Users read a pipette's volume from a printed plate inside the handle, and this part covers it. The opening in the handle is 6.8 by 22.8 mm with 0.5 mm corners, its long side parallel to the barrel axis. Measured from that axis, the handle's outside is 10.95 mm away at the opening's middle and 11.8 mm at its ends; the inside wall has a radius of 10.2 mm beyond the lower end and 10.0 mm beyond the upper. The plate, 6.6 by 20.4 by 0.5 mm, rests on a pad 9.3 mm from the axis and must be held there. Behind it stands a tube of 8.7 mm radius. The part goes in from outside, after the plate, and is wiped with ethanol. Make 20,000 a year.

Because it goes in from outside and no fastener may cover the print, the window has to spring in. Clear PC is tough enough to bow, and a two-plate mould with polished faces gives a clean view.

The pane is 1 mm thick with 0.1 mm of gap all round. Its back lies 9.8 mm from the axis, right on the plate, and its front stays 0.15 mm or more below the handle's surface, out of the way of scratches.

A 2.4 mm wide tab at each end reaches 0.4 mm behind the wall, with a sloped back corner to lead it in. The wall is drafted, so the tabs differ: the lower one's catching face sits about 0.2 mm further out than the upper's. Both then touch, and the pane does not rattle. Each tab has to come in 0.4 mm to pass the opening, and a 20.4 mm plate would stop it after 0.1 mm. The plate's designer is therefore asked to shorten the plate from 20.4 to 19 mm, and the window is drawn for that length. The tabs' inner faces stand 0.8 mm off the plate's ends, which lets the tabs come in and tilt as the pane bows, and still centres the plate to within 0.8 mm.

The part in CadQuery (millimetres):

```python
"""Window. It bows to spring its two end tabs behind the handle's wall.

The origin is the middle of the pane's front face, 10.8 mm from the barrel axis and WINDOW_Z above the handle's foot.
Z points out of the handle, Y up along it.
"""

from math import radians, sqrt, tan
import cadquery as cq

DRAFT = 0.52  # degrees, on long cores
SLOPE = tan(radians(DRAFT))
FIT = 0.1  # a side, where they only locate
BARREL_R = 12.25
WALL = 1.75
WINDOW_Z = 40.8
WINDOW_W = 6.8
WINDOW_L = 22.8
WINDOW_R = 0.5
PANE_Y = -10.8
PANE_T = 1
PLATE_L = 19  # a 20.4 plate would keep the tabs from springing in
TAB_ROOM = 0.8  # at each end of the plate, for the tabs to come in
TAB_W = 2.4
TAB_T = 0.9
TAB_OUT = 0.5

end, inner, back = WINDOW_L / 2 - FIT, PLATE_L / 2 + TAB_ROOM, -PANE_T - TAB_T
window = (
    cq.Workplane("XY")
    .rect(WINDOW_W - 2 * FIT, 2 * end)
    .extrude(-PANE_T)
    .edges("|Z")
    .fillet(WINDOW_R)
)
for way in (1, -1):  # tabs, each up against the drafted wall
    bore = BARREL_R - WALL - (WINDOW_Z + way * (end + TAB_OUT)) * SLOPE
    catch = PANE_Y + sqrt(bore**2 - (TAB_W / 2) ** 2)
    tab = (inner, catch), (inner, back), (end - 0.1, back), (end + TAB_OUT, -PANE_T - 0.4), (end + TAB_OUT, catch)
    window = window.union(
        cq.Workplane("YZ")
        .polyline([(way * y, z) for y, z in tab])
        .close()
        .extrude(TAB_W / 2, both=True)
    )

result = window
```
